Half-size pallets ride on two removable supports on the flat top of a lifter. Design the support; one piece must serve either side.

Measured from the lifter's centre line and the top of its plate:

- The pallet's middle runner hangs 100 mm below the deck and reaches out to 100 mm. The side runners begin at 255 mm.
- The deck may lie 100 to 110 mm up. Grip tape 0.8 mm thick and 38 mm wide goes between support and deck.
- M6 threads lie under the plate at 145 mm out, 235 mm either side of the middle. The beam that carries the plate runs from 179 to 189 mm out.
- The lifter's plate is 655 mm long.
- A pallet may land on one side first: 1962 N on one support, at its outer edge.

Dry halls, 600 pieces a year.

A support must reach from threads near the middle to the deck beyond, without touching either runner. A Z in 3 mm sheet does this with two opposite bends. The foot starts 120 mm out, the web leans outward by 5°, and the top ends at 247 mm, 8 mm short of the side runner. It is 102 mm high, 102.8 mm with tape.

The foot lies flat to 190 mm, just past the beam, so the load goes there and not into unsupported plate.

With the payload on the outer edge, the web's root sees 1962 N × 52 mm / 983 mm³ = 104 MPa when the load spreads over all 655 mm. If it bears on only a third of the length, that becomes about 310 MPa. The foot sees more. It tips about the beam's outer edge, 58 mm from the load, and only two screws hold it down, so about a third of its length does the work even when the load is spread: 1962 N × 58 mm / 328 mm³ = 347 MPa. This is why I take S355; S235 would yield. Against its 355 MPa, S355 has only 2% in hand, and that is gone if the load bears on the third at one end: one screw then holds nearly all of it, the stress doubles to about 690 MPa, and the foot stays bent. So the support as drawn misses the one-sided landing. It must be made of 5 mm sheet, still in S355. The larger bend then leaves the foot flat to 187 mm, which is still on the beam, and the same load at one end gives 1962 N × 60 mm / 455 mm³ = 259 MPa.

The blank is laser-cut, bent and powder-coated. Corners are rounded by 5 mm. The piece is symmetrical end to end, so turning it round makes the other side.

The model, in CadQuery:

```python
"""Rail. A Z with a leaning web; its heel lies on Y."""

from math import radians, tan
import cadquery as cq

CLEAR = {3: 3.4, 4: 4.5, 5: 5.5, 6: 6.6, 8: 9.0}
TIE_Y = 235
RAIL_SCREW_X = 145
RAIL_L, RAIL_T, RAIL_H, RAIL_LEAN, RAIL_CORNER = 655, 3, 102, 5, 5
RAIL_FOOT_X, RAIL_HEEL_X, RAIL_TOP_X = 120, 196, 247

lean, mitre = tan(radians(RAIL_LEAN)), RAIL_T * tan(radians(90 - RAIL_LEAN) / 2)
toe, tip, neck = RAIL_FOOT_X - RAIL_HEEL_X, RAIL_TOP_X - RAIL_HEEL_X, (RAIL_H - RAIL_T) * lean
corners = [(toe, 0), (0, 0), (neck, RAIL_H - RAIL_T), (tip, RAIL_H - RAIL_T), (tip, RAIL_H), (neck - mitre, RAIL_H), (-mitre, RAIL_T), (toe, RAIL_T)]

part = cq.Workplane("XZ").polyline(corners).close().extrude(RAIL_L / 2, both=True)
for k, r in {1: 2 * RAIL_T, 2: RAIL_T, 5: 2 * RAIL_T, 6: RAIL_T}.items():
    x, z = corners[k]
    part = part.edges("|Y").edges(cq.selectors.NearestToPointSelector((x, 0, z))).fillet(r)
part = part.edges("|Z").fillet(RAIL_CORNER)

holes = (
    cq.Workplane("XY")
    .pushPoints([(RAIL_SCREW_X - RAIL_HEEL_X, y) for y in (-TIE_Y, TIE_Y)])
    .circle(CLEAR[6] / 2)
    .extrude(RAIL_T)
)

result = part.cut(holes)
```
